- Moving part of an air valve: shuts a tool's air line when the tool is away and lets 1,500 l/min pass when it is on.
- Datum: front face of the stainless housing; depths behind it.
- Housing: bore 16.5 mm to 11 mm deep, a 45° cone to 20 mm at 12.75 mm, then 20 mm to 38 mm deep.
- Two O-rings in the bore, 3.5 and 8.5 mm deep, 16 mm inside, 1.5 mm cord.
- Shut: front flush with the datum, held by the cone.
- Open: pushed back 13.5 mm by a nipple; the floor behind is 51.5 mm deep.
- Spring: 9 mm outside, standing on that floor, 47.5 mm long when shut, 36 to 59 N.
- Up to 10 bar behind it; dry air, greased; 400 a year.

Brass slides well in stainless steel and is quick to turn, so C360 suits a part that is mostly turned, with three flats milled afterwards.

The head is 16.4 mm across and fills both rings. Its front edge is eased by 0.5 mm over 1.2 mm, so it re-enters them without cutting. Behind it the body grows to 19.9 mm; the step rests on the housing's cone and sets the shut position.

Three flats, each 6 mm from the axis, leave three wings that guide the poppet and about 130 mm² for the air between them. The wings end 26 mm back, and an 11.5 mm tail goes on to 37 mm. Pushed back 13.5 mm, it ends at 50.5 mm, which leaves 1 mm to the floor and lets the nipple set the open position. A tail to 38 mm would meet the floor after the same 13.5 mm and have no play there: made 0.3 mm too long, it would hold the tool 0.3 mm off its seat.

The spring lies in a 9.5 mm bore that reaches to 4 mm behind the front. That gives it length for a soft rate and keeps it out of the air's way.

The model, in build123d:

```python
"""Poppet. Its head fills the housing's rings; pushed in, it lets air pass between its three wings and round the head."""

from build123d import *

COUPLING_TAP = (24, 22.5, 16, 44)  # M24 x 1.5
HEX_H = 7.5
VALVE_D = 16.5
POPPET_LEAD = (0.5, 1.2)
VALVE_L = 11
CHAMBER_D = 20
LIFT = 13.5
POPPET_PLAY, POPPET_HEAD, WINGS, WING_END, WING_FLAT, TAIL_D = 0.1, 10.5, 3, 26, 6, 11.5
POPPET_BORE = 9.5
POPPET_CROWN = 4
TAIL_GAP = 1  # left to the floor when open, so that the nipple sets the lift
POPPET_L = HEX_H + COUPLING_TAP[3] - LIFT - TAIL_GAP
CHAMBER_AT = VALVE_L + (CHAMBER_D - VALVE_D) / 2
DOWN = (Align.CENTER, Align.CENTER, Align.MAX)


def holes(plane, places, d, depth):
    with Locations(plane), Locations(*places):
        Cylinder(d / 2, depth, align=DOWN, mode=Mode.SUBTRACT)


def level(depth):
    return Plane.XY.offset(-depth)


head, wing = (VALVE_D - POPPET_PLAY) / 2, (CHAMBER_D - POPPET_PLAY) / 2
with BuildPart() as poppet:
    with BuildSketch(Plane.XZ):
        Polygon((0, 0), (head - POPPET_LEAD[0], 0), (head, -POPPET_LEAD[1]), (head, POPPET_PLAY / 2 - VALVE_L), (wing, POPPET_PLAY / 2 - CHAMBER_AT),
                (wing, -WING_END), (TAIL_D / 2, -WING_END), (TAIL_D / 2, -POPPET_L), (0, -POPPET_L), align=None)
    revolve(axis=Axis.Z)
    with BuildSketch(level(POPPET_HEAD)), PolarLocations(WING_FLAT, WINGS):
        Rectangle(CHAMBER_D, CHAMBER_D, align=(Align.MIN, Align.CENTER))
    extrude(amount=-WING_END, mode=Mode.SUBTRACT)
    holes(level(POPPET_CROWN), [(0, 0)], POPPET_BORE, POPPET_L)

result = poppet.part
```
